This cover closes the elbow of a painting robot over a motor and a loop of cables. Datum: the housing's rim plane and its origin, in mm.
- Rim: flat, 24 wide. Its edge runs anticlockwise on arcs joined by tangents, with centres and radii (92, 14) 67; (42, 62) 114; (−45, 18) 162; (−98, 4) 125; (−58, 92) 213.
- Eleven M6 threads, evenly spaced 12 inside that edge, from the point nearest (−212, 8).
- Gasket between, 1.6 when squeezed.
- The motor's end, 62 across, reaches 96 above the rim near (−50, 0). Cables move freely round it.
- 8 kPa inside at most; solvent outside; a hose sleeve rubs over it.
- Carried on a moving arm. 400 a year.

The motor stands 96 mm out of the rim and the cables need room to swing, so the cover has to be deep: 144 mm outside. Above its flange it is smooth, because a hose sleeve slides across it and paint mist should wipe off.

A deep, uneven bowl at 400 a year suits sand casting in A356, with a wall of about 6 mm that fills well and stays light. Pressure isn't what sizes it: 8 kPa on the whole 382 × 301 mm box round the rim would be 0.92 kN, or 84 N a screw.

The flange is 12 mm thick, so it presses the gasket evenly between screws about 90 mm apart. Spot faces leave 7 mm under the screw heads. A 5 mm fillet joins dome and flange.

Gaskets stick, so three M6 threads beside the screws let a fitter jack the dome off without a lever at the sealing face.

The part in CadQuery (millimetres):

```python
"""Elbow dome. z = 0 is its face on the gasket, 1.6 above the housing's rim plane; x and y are the rim's."""

import math
import cadquery as cq

STOCK = 3  # machining stock on castings
DRAFT = 1.5
CLEAR = {3: 3.4, 4: 4.5, 5: 5.5, 6: 6.6, 8: 9, 10: 11, 12: 13.5, 16: 18}
SINK = {4: 8, 5: 10, 6: 11, 8: 15, 10: 18, 12: 20}


def ring(d, count, first=0.0, about=(0, 0)):
    """Evenly spaced points on a circle."""
    turns = [math.radians(first + 360 * k / count) for k in range(count)]
    return [(about[0] + d / 2 * math.cos(t), about[1] + d / 2 * math.sin(t)) for t in turns]


def disc(d, x=0, y=0):
    return [(x, y, d / 2)]


RIM_W = 24
DOME_FLANGE = 12
DOME_SEAT = 7
DOME_BLEND = 5
DOME_WALL = 6
ROUND = disc(100)
ELBOW_RIM = [(92, 14, 67), (42, 62, 114), (-45, 18, 162), (-98, 4, 125), (-58, 92, 213)]
ELBOW_DOME_ROWS = [(0, -201, 137, -99, 158, 0), (14, -200, 135, -98, 157, 0.02), (45, -197, 121, -94, 149, 0.2), (80, -188, 88, -83, 130, 0.5), (110, -170, 42, -63, 101, 0.8),
                   (130, -146, -2, -40, 70, 1), (141, -119, -41, -15, 42, 1), (144, -97, -69, 3, 23, 1)]


def arcs(circles, inset=0.0):
    """Start, middle and end of each arc of an outline."""
    rings = [(x, y, r - inset) for x, y, r in circles]
    ways = [math.atan2(b[1] - a[1], b[0] - a[0]) - math.acos((a[2] - b[2]) / math.dist(a[:2], b[:2])) for a, b in zip(rings, rings[1:] + rings)]
    out = []
    for (x, y, r), start, end in zip(rings, ways[-1:] + ways, ways):
        sweep = (end - start) % math.tau
        out.append([(x + r * math.cos(t), y + r * math.sin(t)) for t in (start, start + sweep / 2, start + sweep)])
    return out


def outline(circles, inset=0.0, z=0.0):
    plane = cq.Workplane("XY", origin=(0, 0, z))
    if len(circles) == 1:
        x, y, r = circles[0]
        return plane.moveTo(x, y).circle(r - inset).val()
    bends = arcs(circles, inset)
    path = plane.moveTo(*bends[0][0])
    for a, b in zip(bends, bends[1:]):
        path = path.threePointArc(a[1], a[2]).lineTo(*b[0])
    return path.threePointArc(bends[-1][1], bends[-1][2]).close().val()


def soft_top(z0, z1, edge):
    """Levels of a drafted wall that rounds over into its top."""
    lean = math.tan(math.radians(DRAFT))
    turns = [math.radians(a) for a in (0, 22, 45, 68, 88)]
    return [(z1 - edge + edge * math.sin(t), (z1 - edge - z0) * lean + edge * (1 - math.cos(t)) + edge * math.sin(t) * lean) for t in turns]


def block(circles, z0, z1, edge):
    """A drafted block with its top edge rounded."""
    levels = soft_top(z0, z1, edge)
    wall = cq.Solid.makeLoft([outline(circles, 0, z0), outline(circles, levels[0][1], z1 - edge)], True)
    top = cq.Solid.makeLoft([outline(circles, inset, z) for z, inset in levels])
    return cq.Workplane(obj=wall).union(top)


def radii(circles, count=40):
    """How far a convex outline reaches each way from the middle of its box, the box being 2 x 2."""
    wire = outline(circles)
    points = [wire.positionAt(k / 240) for k in range(240)]
    x0, x1, y0, y1 = min(p.x for p in points), max(p.x for p in points), min(p.y for p in points), max(p.y for p in points)
    unit = [((2 * p.x - x0 - x1) / (x1 - x0), (2 * p.y - y0 - y1) / (y1 - y0)) for p in points]
    sides = [(b[1] - a[1], a[0] - b[0], a[0] * b[1] - a[1] * b[0]) for a, b in zip(unit, unit[1:] + unit)]
    return [min(h / (nx * x + ny * y) for nx, ny, h in sides if nx * x + ny * y > 1e-9) for x, y in ring(2, count)]


def section(first, last, share, u0, u1, v0, v1):
    """Points of a section that fills the box and has gone by share from the first radii to the last."""
    sizes = [a + (b - a) * share for a, b in zip(first, last)]
    return [((u0 + u1 + (u1 - u0) * r * x) / 2, (v0 + v1 + (v1 - v0) * r * y) / 2) for r, (x, y) in zip(sizes, ring(2, len(sizes)))]


def even(rows, count):
    """Rows at even steps, on curves that pass through the given ones and never overshoot them."""
    steps = [max(abs(v - u) for u, v in zip(a, b)) for a, b in zip(rows, rows[1:])]
    rates = [[(v - u) / h for u, v in zip(a, b)] for a, b, h in zip(rows, rows[1:], steps)]
    slopes = [rates[0], *([2 * p * q / (p + q) if p * q > 0 else 0 for p, q in zip(a, b)] for a, b in zip(rates, rates[1:])), rates[-1]]
    out = []
    for i in range(count):
        s, k = i * sum(steps) / (count - 1), 0
        while k < len(steps) - 1 and s > steps[k]:
            s, k = s - steps[k], k + 1
        t, h = s / steps[k], steps[k]
        out.append([(1 + 2 * t) * (1 - t) ** 2 * a + t * (1 - t) ** 2 * h * p + t * t * (3 - 2 * t) * b + t * t * (t - 1) * h * q
                    for a, b, p, q in zip(rows[k], rows[k + 1], slopes[k], slopes[k + 1])])
    return out


def flow(sections):
    """A smooth body through closed sections of as many points, each drawn in quarters so that the loft can't twist."""
    wires = []
    for section_points in sections:
        points, part = [cq.Vector(*p) for p in section_points] * 2, len(section_points) // 4
        way = lambda k: (points[k + 1] - points[k - 1]) * 0.5
        wires.append(cq.Wire.assembleEdges([
            cq.Edge.makeSpline(points[k:k + part + 1], tangents=[way(k), way(k + part)], parameters=list(range(part + 1)), scale=False)
            for k in range(0, 4 * part, part)]))
    return cq.Solid.makeLoft(wires)


def skin(rows, first, last, count=14):
    """A smooth body along z through rows (z, u0, u1, v0, v1, share)."""
    first, last = radii(first), radii(last)
    return flow([[(u, v, z) for u, v in section(first, last, share, *box)] for z, *box, share in even(rows, count)])


def along(circles, inset, count, start):
    """Evenly spaced points round an outline, the first as near to start as it comes."""
    wire = outline(circles, inset)
    first = min(range(400), key=lambda k: (wire.positionAt(k / 400) - cq.Vector(*start)).Length) / 400
    return [(round(p.x, 1), round(p.y, 1)) for p in (wire.positionAt((first + k / count) % 1) for k in range(count))]


def dome_outer(rim, rows, last):
    """A dome on its flange; the flange's face on the gasket is z = 0."""
    body = block(rim, -STOCK, DOME_FLANGE, 5).union(skin(rows, rim, last, 18))
    flange = body.faces().filter(lambda f: f.geomType() == "PLANE" and abs(f.Center().z - DOME_FLANGE) < 0.1).val()
    return body.newObject(flange.innerWires()[0].Edges()).fillet(DOME_BLEND)


def dome_core(rim, rows, last):
    """The same loft, smaller by the wall."""
    u, v, high = (rows[0][1] + rows[0][2]) / 2, (rows[0][3] + rows[0][4]) / 2, rows[-1][0]
    across, up, out = 1 - DOME_WALL / (rows[0][2] - u), 1 - 1.3 * DOME_WALL / (rows[0][4] - v), 1 - DOME_WALL / high
    room = [(z * out or -STOCK, u + (u0 - u) * across, u + (u1 - u) * across, v + (v0 - v) * up, v + (v1 - v) * up, share) for z, u0, u1, v0, v1, share in rows]
    return cq.Workplane(obj=skin(room, rim, last, 18))


def jacks(rim, screws):
    """Threads beside three of the screws to jack the dome off its gasket."""
    return [min(along(rim, RIM_W / 2, 80, screw)[1:3], key=lambda p: abs(math.dist(p, screw) - 16)) for screw in (screws[0], screws[len(screws) // 2], screws[-4])]


ELBOW_DOME = (ELBOW_RIM, ELBOW_DOME_ROWS, ROUND)
ELBOW_SCREWS = along(ELBOW_RIM, RIM_W / 2, 11, (-212, 8))

face = cq.Workplane("XY").rect(600, 600).extrude(-8)
holes = cq.Workplane("XY").pushPoints(ELBOW_SCREWS).circle(CLEAR[6] / 2).extrude(DOME_FLANGE + 1)
threads = cq.Workplane("XY").pushPoints(jacks(ELBOW_RIM, ELBOW_SCREWS)).circle(6 / 2).extrude(DOME_FLANGE + 2)
seats = cq.Workplane("XY").workplane(offset=DOME_SEAT).pushPoints(ELBOW_SCREWS).circle(SINK[6] / 2).extrude(DOME_FLANGE + 2 - DOME_SEAT)

result = (
    dome_outer(*ELBOW_DOME)
    .cut(dome_core(*ELBOW_DOME))
    .cut(face, clean=False)
    .cut(holes, clean=False)
    .cut(threads, clean=False)
    .cut(seats, clean=False)
)
```
